- Holds the motor that rolls a robot's forearm through a belt, inside the elbow housing.
- Datum: the forearm's roll axis, x forward, y up. The housing's seat lies at y = -12 mm, with four M5 threads at x = 62 and 77, 73 mm apart across.
- Motor: 60 mm square, 1.2 kg, pilot 50 mm, four M4 on a 70 mm circle. These go in from behind its flange, through plain holes, into a 60 mm square nut plate that slides with it on the bracket's front face. Its face is at x = 84 with the shaft forward, its centre at y = 53.3. It must move 6 mm down to fit the belt and 1.5 mm up to tension it.
- Belt force from torque: 70 N at the peak, plus tension.
- A 7 mm wire bundle passes forward near the axis. Its tie bracket needs an M5 thread at y = 7, 22 mm to the side.
- The housing's rim is 112 mm above the seat. Screws are reached from above.
- Clean, dry room; 400 needed yearly.

The motor's face must stand square to its seat, or the belt climbs its flange. An L milled from a 6061 block gets that from the machine; a bent plate would not hold it without correction.

The upright wall is 6 mm thick, 66 mm wide and 96.8 mm high. Its pilot hole and four screw holes are slots with 7.5 mm of travel, so the motor slides for fitting and tension while the pilot keeps it in line.

The foot is 8 mm thick, 40 mm long and 86 mm wide. That puts its screws 36.5 mm from the middle, outside the 60 mm motor, so a key reaches them from above with the motor in place.

A 20 mm port lets the wires through near the axis. Between the port and the lower end of the pilot slot, 5 mm of wall remains. The tie bracket's thread goes straight through the wall.

CAD program (OpenSCAD, mm):

```openscad
// J4 bracket.

$fn = 96;

ROLL_MOTOR_FRAME = 60;
WRIST_MOTOR_PILOT = 50;
M4_CLEARANCE = 4.5;
M5_CLEARANCE = 5.5;
SMALL_MOTOR_PCD = 70;
SMALL_MOTOR_GRIP = 6;  // the motor's screws pass through its flange and this 6 mm wall into a nut plate
TENSION = [-1.5, 6];  // travel of a belt's motor in its slots: to tighten the belt, and to lift it over the flanges
BELT_PITCH = 3;
J4_BELT = [75, 30, 48];
J4_CENTRES = belt_span(J4_BELT[0], J4_BELT[1], J4_BELT[2]);
TIE_BOLT_D = 5;
BULKHEAD = -12;
J4_MOTOR_SEAT = 84;
BRACKET_FOOT = [40, 86];
BRACKET_FOOT_R = 10;
BRACKET_AT = 70;
BRACKET_BOLTS_X = [62, 77];
BRACKET_BOLTS_Z = [-36.5, 36.5];
BRACKET_GRIP = 8;
BRACKET_TIE = [7, -22];  // y, z
BRACKET_WALL = [J4_CENTRES + ROLL_MOTOR_FRAME / 2 - TENSION[0] - BULKHEAD, ROLL_MOTOR_FRAME + 6];  // height over the sole, width
BRACKET_PORT = 20;
BRACKET_PORT_Y = 7;

// Distance between the axes of two pulleys under a belt of so many teeth.
function belt_span(teeth, small, large) =
    let (straight = (teeth - (small + large) / 2) * BELT_PITCH / 4)
    straight + sqrt(pow(straight, 2) - pow((large - small) * BELT_PITCH / PI, 2) / 8);

module oblong(size, radius) {
    offset(r = radius) offset(delta = -radius) square(size, center = true);
}

module stadium(x0, x1, width) {
    hull()
        for (x = [x0, x1])
            translate([x, 0]) circle(d = width);
}

// The motor's travel; tightening moves it away from the J4 axis.
module tension_slot(width) {
    stadium(-TENSION[1], -TENSION[0], width);
}

// The upright wall, with x up from the J4 axis and y across.
module wall_outline() {
    difference() {
        translate([BULKHEAD, -BRACKET_WALL[1] / 2]) square(BRACKET_WALL);
        translate([J4_CENTRES, 0]) {
            tension_slot(WRIST_MOTOR_PILOT + 0.2);
            for (angle = [45 : 90 : 315])
                translate(SMALL_MOTOR_PCD / 2 * [cos(angle), sin(angle)])
                    tension_slot(M4_CLEARANCE);
        }
        translate([BRACKET_PORT_Y, 0]) circle(d = BRACKET_PORT);
        translate(BRACKET_TIE) circle(d = TIE_BOLT_D);
    }
}

module foot_outline() {
    difference() {
        translate([BRACKET_AT, 0]) oblong(BRACKET_FOOT, BRACKET_FOOT_R);
        for (x = BRACKET_BOLTS_X, z = BRACKET_BOLTS_Z)
            translate([x, z]) circle(d = M5_CLEARANCE);
    }
}

union() {
    translate([J4_MOTOR_SEAT, 0, 0])
        rotate([90, 0, 90])
            linear_extrude(height = SMALL_MOTOR_GRIP) wall_outline();
    translate([0, BULKHEAD, 0])
        rotate([-90, 0, 0])
            linear_extrude(height = BRACKET_GRIP) foot_outline();
}
```
